Please design the thumb piece for the release of a hot-swap power supply. It goes on the end of a steel spring leaf, 13 mm high and 0.6 thick, whose middle plane lies 7.4 mm in from the case's left side. The leaf comes out of a bend 7.7 mm in front of the panel and ends at 19 mm, with a 2.6 mm hole at 14.75.

A thumb pushes it to the right with up to 8 N, and 6 mm of travel frees the unit. When a mains plug is fitted, the plug's left side is at 11.4 mm or less from the case's left side, and your part must then be unable to travel those 6 mm. The inlet's flange stands 3 mm out of the panel. Exhaust air at up to 55 °C blows nearby. Our colour for live-release parts is orange, and any plastic must be flame-retardant. We build 300,000 a year.

The piece must never pull off the leaf, so I mould it over the steel. Plastic fills the 2.6 mm hole and locks it, with no clip or glue. PC-ABS V0 takes the warmth and the flame rating, and is coloured orange right through.

It is 5 mm thick, centred on the leaf, which leaves 2.2 mm of plastic on each face. Its right face is then at 9.9 mm. A fitted plug at 11.4 stops it after 1.5 mm, far short of the 6 that free the unit.

The tab runs from 7 to 22.5 mm in front of the panel, clear of the inlet's flange, and is 18 mm high, so a thumb finds it easily. Both faces have a shallow dish, 0.6 mm deep, which still leaves 1.6 mm over the steel. The mould parts on the middle plane, with 2 degrees of draft each way. Front corners are rounded to 4.5 mm and the face edges to 0.8.

The part in FreeCAD (millimetres):

```python
"""Latch tab. x starts at the case's left side, y at the panel's face (negative in front of it), z at the middle of the leaf's height."""

from math import radians, sqrt, tan
import FreeCAD as App
import Part
from FreeCAD import Vector

LEAF_T = 0.6
LEAF_R = 2.4
NECK_W = 13
JOG_Y, LEAF_TIP = -5, -19  # the jog swings past the inlet's flange as the leaf bends
RIVET_HOLE = 2.6
TAB_X, TAB_Y, TAB_T, TAB_L, TAB_H = 7.4, -7, 5, 15.5, 18
TAB_MID = TAB_Y - TAB_L / 2


def leaf_form():
    """The end of the leaf that sits in the tab, from the jog to the tip."""
    mid_r, outer_r = LEAF_R + LEAF_T / 2, LEAF_R + LEAF_T
    bend_x, bend_y = TAB_X - mid_r, JOG_Y - mid_r
    c = sqrt(0.5)
    z = -NECK_W / 2
    p1 = Vector(TAB_X - LEAF_T / 2, LEAF_TIP, z)
    p2 = Vector(TAB_X + LEAF_T / 2, LEAF_TIP, z)
    p3 = Vector(TAB_X + LEAF_T / 2, bend_y, z)
    p4 = Vector(bend_x, bend_y + outer_r, z)
    p5 = Vector(bend_x, bend_y + LEAF_R, z)
    p6 = Vector(TAB_X - LEAF_T / 2, bend_y, z)
    outer_mid = Vector(bend_x + outer_r * c, bend_y + outer_r * c, z)
    inner_mid = Vector(bend_x + LEAF_R * c, bend_y + LEAF_R * c, z)
    profile = Part.Wire([
        Part.LineSegment(p1, p2).toShape(),
        Part.LineSegment(p2, p3).toShape(),
        Part.Arc(p3, outer_mid, p4).toShape(),
        Part.LineSegment(p4, p5).toShape(),
        Part.Arc(p5, inner_mid, p6).toShape(),
        Part.LineSegment(p6, p1).toShape(),
    ])
    leaf = Part.Face(profile).extrude(Vector(0, 0, NECK_W))
    tip_edges = [
        e for e in leaf.Edges
        if abs(e.CenterOfMass.y - LEAF_TIP) < 1e-6 and abs(e.CenterOfMass.z) > 1
    ]
    leaf = leaf.makeFillet(2, tip_edges)
    # a key for the tab
    key = Part.makeCylinder(RIVET_HOLE / 2, 2 * TAB_X, Vector(0, TAB_MID, 0), Vector(1, 0, 0))
    return leaf.cut(key)


def outline(x, inset):
    """The tab's outline at x, drawn in by inset all round."""
    y0, y1 = TAB_MID - TAB_L / 2 + inset, TAB_MID + TAB_L / 2 - inset
    z = TAB_H / 2 - inset
    a, b = 4.5 - inset, 1.2 - inset
    k = 1 - sqrt(0.5)

    def line(*points):
        return Part.LineSegment(*[Vector(x, *p) for p in points]).toShape()

    def arc(*points):
        return Part.Arc(*[Vector(x, *p) for p in points]).toShape()

    return Part.Wire([
        line((y0 + a, -z), (y1 - b, -z)),
        arc((y1 - b, -z), (y1 - b * k, -z + b * k), (y1, -z + b)),
        line((y1, -z + b), (y1, z - b)),
        arc((y1, z - b), (y1 - b * k, z - b * k), (y1 - b, z)),
        line((y1 - b, z), (y0 + a, z)),
        arc((y0 + a, z), (y0 + a * k, z - a * k), (y0, z - a)),
        line((y0, z - a), (y0, -z + a)),
        arc((y0, -z + a), (y0 + a * k, -z + a * k), (y0 + a, -z)),
    ])


dish_r, dish = 30, 0.6
half = Part.makeLoft(
    [outline(TAB_X, 0), outline(TAB_X + TAB_T / 2, TAB_T / 2 * tan(radians(2)))],
    True,  # solid
    True,  # ruled
)
end_face = max(half.Faces, key=lambda f: f.CenterOfMass.x)
half = half.makeFillet(0.8, end_face.Edges)
x = TAB_X + TAB_T / 2 + dish_r - dish
half = half.cut(Part.makeSphere(dish_r, Vector(x, TAB_MID, 0)))
tab = half.fuse(half.mirror(Vector(TAB_X, 0, 0), Vector(1, 0, 0))).removeSplitter()

result = tab.cut(leaf_form())
Part.show(result)
```
